Fork trucks set EUR pallets on low stands beside a robot. I need the stand's right-hand side.

Datum: the floor on the stand's centre line; x runs from the truck's end (minus) to the closed end. The pallet's underside is 370 mm up. Its right edge is 400 mm from the centre line, and it lies from x = -555 to 645 mm. Its outer runner is 100 mm wide. Keep 600 mm free in the middle for the forks. An end plate closes the stand, with its inner face at x = 740 mm. The next stand's centre line is 1,100 mm away.

The top also carries corner guides just outside the pallet, and a flat 100 x 100 mm order tag beside the truck's entry. A full pallet brings 800 kg, half of it on this side. Expect knocks from forks. 120 a year.

One folded sheet can be wall, ledge and edge stiffener together, so I use 5 mm S235, laser-cut and bent.

The wall stands 480 mm from the centre line, which leaves 140 mm to the next stand. At 370 mm up it turns inward into a 140 mm ledge. The pallet's runner rests on the inner 60 mm, the outer part takes the guides, and 680 mm stays free for forks.

Half the load is 3.9 kN, about 107 mm from the wall. Over the pallet's 1,200 mm length that bends the ledge to 84 MPa. A 30 mm hem along its inner edge spreads the load and gives the pallet a rounded edge to rest on.

It runs to x = -745 mm, 190 mm beyond the pallet, which leaves a place for the tag. There wall and ledge end in 30 mm returns, which stiffen the open end against knocks. That end isn't tied to the floor, so it should be tried with a full pallet.

The part in CadQuery (millimetres):

```python
"""Stand right side."""

from itertools import pairwise
import cadquery as cq

STAND_LENGTH, STAND_WIDTH, STAND_HEIGHT, STAND_T = 1490, 960, 370, 5
STAND_LEDGE = 140
STAND_HEM = 30


def across(axis, lo, hi):
    """The workplane square to an axis, from which a strip extrudes over lo to hi. Its coordinates are (y, z) for X, (x, z) for Y and (x, y) for Z."""
    name, offset = {"X": ("YZ", lo), "Y": ("XZ", -hi), "Z": ("XY", lo)}[axis]
    return cq.Workplane(name).workplane(offset=offset)


def bent(axis, lo, hi, face, t):
    """A strip of sheet, bent at an inside radius of one thickness. face: the sharp corners of the outer side, turning left; the metal lies to its left."""
    near = [cq.Vector(*p) for p in face]
    directions = [(b - a).normalized() for a, b in pairwise(near)]
    normals = [cq.Vector(-d.y, d.x) for d in directions]
    far = [p + (m + n) * (t / (1 + m.dot(n))) for p, m, n in zip(near, normals[:1] + normals, normals + normals[-1:])]
    section = across(axis, lo, hi)
    strip = section.polyline(near + far[::-1]).close().extrude(hi - lo)
    middle = cq.Vector(0, 0, (hi - lo) / 2)
    for outer, inner in zip(near[1:-1], far[1:-1]):
        for corner, radius in ((inner, t), (outer, 2 * t)):
            point = section.plane.toWorldCoords(corner + middle).toTuple()
            strip = strip.edges(cq.selectors.NearestToPointSelector(point)).fillet(radius)
    return strip


def make_stand_left_side():
    x, y, z, t, bend = STAND_LENGTH / 2, STAND_WIDTH / 2, STAND_HEIGHT, STAND_T, 2 * STAND_T
    return (
        bent("X", bend - x, x - t, [(y, 0), (y, z), (y - STAND_LEDGE, z), (y - STAND_LEDGE, z - STAND_HEM)], t)
        .union(bent("Z", 0, z - bend, [(0, y), (-x, y), (-x, y - STAND_HEM)], t))
        .union(bent("Y", y - STAND_LEDGE + bend, y - STAND_HEM - 1, [(0, z), (-x, z), (-x, z - STAND_HEM)], t))
    )


def make_stand_right_side():
    return make_stand_left_side().mirror("XZ")


result = make_stand_right_side()
```
